A ceramic pin stands on the axis of a vacuum capacitor and guides the moving electrodes. Design the part that holds the pin upright in the copper base. From its foot, it sits in an 18 mm bore 7.5 mm deep, and three copper electrode cups with 18 mm holes stack round it from 7.5 to 8.7 mm. The pin's foot is 11.97 mm across with its metallising. A bronze tube on the pin comes down to 27.7 mm and differs by 5 kV peak in test. The pin carries about 0.5 kg of moving parts in any attitude, and the electrode gaps are 0.4 mm. Everything is brazed in vacuum near 800 °C. Make 2,000 a year.

What matters is that the pin runs true to the cups. Outside and bore are therefore turned in one chucking, from oxygen-free copper, which brazes to the base and expands with it.

The outside is 17.97 mm, 0.03 under the base's bore and the cups' holes: room for filler, but little for error. The bore is 12 mm, which leaves the same 0.03 mm round the metallised pin when cold. Near 800 °C the copper bore grows about 0.1 mm more than the ceramic, so the play is then about 0.13 mm. Over a 19 mm grip that lets the pin lean 0.2 mm in 30 mm, half an electrode gap. A jig must therefore centre the pin and hold it upright until the filler has set.

The height is a balance. A longer grip holds the pin straighter, but brings the copper closer to the moving tube. At 19 mm the grip is 1.6 times the pin's diameter, and 8.7 mm of bare ceramic remains at the tube's lowest position. At 5 kV that is 0.6 kV/mm. The outer edges are chamfered 0.3 mm, which also leads the part into its bore.

The part in OpenSCAD (millimetres):

```openscad
// Fixed guide.

$fn = 96;

GUIDE_GAP = 0.03;  // on the diameter of each fit that centres the electrodes
EDGE = 0.3;  // broken edges
PIN_D = 12;
GUIDE_D = 18;
GUIDE_H = 19;
eps = 0.01;

// A round feature from z0 up to z1, its end edges broken by edge.
module boss(d, z0, z1, edge) {
    r = d / 2;
    rotate_extrude()
        polygon([
            [0, z0],
            [r - edge, z0],
            [r, z0 + edge],
            [r, z1 - edge],
            [r - edge, z1],
            [0, z1]
        ]);
}

module bore(d, z0, z1) {
    translate([0, 0, z0 - eps])
        cylinder(d = d, h = z1 - z0 + 2 * eps);
}

difference() {
    boss(GUIDE_D - GUIDE_GAP, 0, GUIDE_H, EDGE);
    bore(PIN_D, 0, GUIDE_H);
}
```
